Each sprung drive wheel of a tugger slides up and down on two upright rods. Design the rod; 800 are needed a year. Heights are from the top face of the lower plate.
- Lower plate: 12 mm thick, with a reamed seat right through, 16.0 mm for one rod of a pair and 16.2 for the other.
- Upper plate: underside at 167, 10 mm thick. A 10.5 mm hole on the rod's axis is recessed from above, 19 mm wide and 6.5 deep. This plate doesn't place the rod; it only holds it, wherever it comes to stand.
- Two pressed PTFE-lined bushes, 16 mm bore, run on the rod with their centres 110 apart. The lower one is at 28.5, ±10 of travel.
- The rod goes in from above through both bushes, before the upper plate.
- Up to 600 N sideways at the seat, with constant small strokes.

Because the rod has to pass both bushes, it keeps one diameter from end to end: 15.9 mm, which leaves 0.1 mm in a 16 mm bore. Bending is mild. With the lower bush at the top of its travel, 600 N x 44 mm over 395 mm3 gives 67 N/mm2.

Wear matters more, so C45 bar is turned, induction hardened to 54 HRC and ground.

The length of 178 mm runs from the upper plate to 1 mm short of the lower plate's underside. An M8 thread, 18 mm deep, lets a screw draw the top against the upper plate, and the loose hole there lets it settle first. The foot has an 8 mm hex socket, so a key from below keeps the rod from turning with the screw. A 1 mm chamfer leads the foot into bushes and seat.

The model, in CadQuery:

```python
"""Guide rod. One diameter, so that it passes both pressed bushes. Its foot stands in a reamed seat and is free along its axis;
a screw draws its top against the upper plate (the deck), while a hex key holds the foot.
z runs up from the foot, which lies 11 mm below the lower plate's top face. GROUND and DECK_Z are the heights
of the lower and the upper plate's undersides above the floor."""

import math

import cadquery as cq

PITCH = {3: 0.5, 4: 0.7, 5: 0.8, 6: 1, 8: 1.25, 10: 1.5, 12: 1.75}
GROUND = 35
DECK_Z = 214
ROD_D = 16
ROD_FOOT = GROUND + 1
ROD_THREAD = 8

ROD_L, ROD_PLAY, ROD_THREAD_L, ROD_KEY = DECK_Z - ROD_FOOT, 0.1, 18, 8

shank = (ROD_D - ROD_PLAY) / 2
rod = (
    cq.Workplane("XY")
    .circle(shank)
    .extrude(ROD_L)
    .faces("<Z").edges().chamfer(1)
    .faces(">Z").edges().chamfer(0.5)
)

# Blind thread, drilled three pitches deeper
tap_drill = round(ROD_THREAD - PITCH[ROD_THREAD] + 0.01, 1)
rod = (
    rod.faces(">Z").workplane(origin=(0, 0, ROD_L))
    .circle(ROD_THREAD / 2)
    .cutBlind(-ROD_THREAD_L)
    .faces(">Z").workplane(origin=(0, 0, ROD_L))
    .circle(tap_drill / 2)
    .cutBlind(-(ROD_THREAD_L + 3 * PITCH[ROD_THREAD]))
)

# Key socket in the foot
rod = (
    rod.faces("<Z").workplane(origin=(0, 0, 0))
    .circle(ROD_KEY / 2)
    .cutBlind(-(ROD_KEY + 3))
    .faces("<Z").workplane(origin=(0, 0, 0))
    .polygon(6, ROD_KEY / math.cos(math.pi / 6))
    .cutBlind(-ROD_KEY)
)

result = rod
```
